Inside a motor starter, this part carries the turn of the door's handle back to the isolator. It stays with the isolator when the door opens. Distances run forward from the floor of the pocket that holds it.

- Isolator hub: a square pocket 24.5 mm deep, 6.1 mm wide at its floor and 6.55 mm at its mouth. A 3 mm cross hole at 20 mm takes a pin, which also holds back an 85 N spring.
- Handle coupling, on the door: a 9.6 mm round socket from 74.5 to 89.3 mm, with a slot for a 3 × 16 mm cross pin, parallel to the hub's pin.
- Door interlock: a wall with a keyhole, its front face at 74 mm. The pin must lie in front of it. A funnel 2.5 mm deep behind the keyhole must centre the tip before the pin arrives.
- The door may stand 4 mm nearer or farther.
- 2.3 N m through 90 degrees.
- 2,000 a year, inside an IP65 box in air from -20 to +40 °C.

Bright square steel bar already has the section that the hub needs, so the shaft is only sawn to length, drilled twice and zinc plated.

The bar is 6 mm square, 8.5 mm across its corners. A 7 mm bar would be 9.9 mm across and would not enter the 9.6 mm socket. The weakest section is at a cross hole, where two legs of 6 × 1.5 mm remain, 4.5 mm apart between centres: 2,300 N mm / 4.5 mm / 9 mm² = 57 MPa mean shear. Mild steel yields in shear at about 136 MPa.

At 85 mm long, the shaft ends 4.3 mm short of the socket's floor, so a door 4 mm too near doesn't press on it. The front hole is at 80.5 mm. With the door 4 mm too far away, the pin's rear edge is still 0.5 mm inside the socket, and in front of the interlock's wall.

That hole also leaves 3 mm of bar ahead of the pin, which enters the 2.5 mm funnel first. Both 3 mm holes are drilled in the same direction, so the pins lie parallel.

The part in build123d (millimetres):

```python
"""Shaft."""

from contextlib import contextmanager
from build123d import *

CUT, CENTRE, DRAFT = Mode.SUBTRACT, [(0, 0)], 1
PIN = 3
SHAFT = 6
SHAFT_LENGTH = 85
SHAFT_PINS = (20, 80.5)


@contextmanager
def extruded(z0, z1, mode=Mode.ADD, draft=DRAFT, plane=Plane.XY):
    """Extrudes the sketch drawn inside it from z0 to z1, narrowing by the draft."""
    with BuildSketch(mode=Mode.PRIVATE) as sketch:
        yield
    way = (0, 0, abs(z1 - z0))
    prisms = [Solid.extrude_taper(f, way, draft) if draft else Solid.extrude(f, way) for f in sketch.faces()]
    add([plane.offset(z0) * (p if z1 > z0 else p.mirror(Plane.XY)) for p in prisms], mode=mode)


def pad(w, h, z0, z1, at=CENTRE, r=0, mode=Mode.ADD, draft=DRAFT, plane=Plane.XY):
    with extruded(z0, z1, mode, draft, plane), Locations(*at):
        RectangleRounded(w, h, r) if r else Rectangle(w, h)


def block(w, h, z0, z1, at=CENTRE, r=0, mode=Mode.ADD, plane=Plane.XY):
    pad(w, h, z0, z1, at, r, mode, 0, plane)


def boss(d, z0, z1, at=CENTRE, mode=Mode.ADD, draft=DRAFT, plane=Plane.XY):
    with extruded(z0, z1, mode, draft, plane), Locations(*at):
        Circle(d / 2)


def hole(d, z0, z1, at=CENTRE, plane=Plane.XY):
    boss(d, z0, z1, at, CUT, 0, plane)


with BuildPart() as p:
    block(SHAFT, SHAFT, 0, SHAFT_LENGTH)
    hole(PIN, -SHAFT, SHAFT, [(0, z) for z in SHAFT_PINS], Plane.YZ)

result = p.part
```
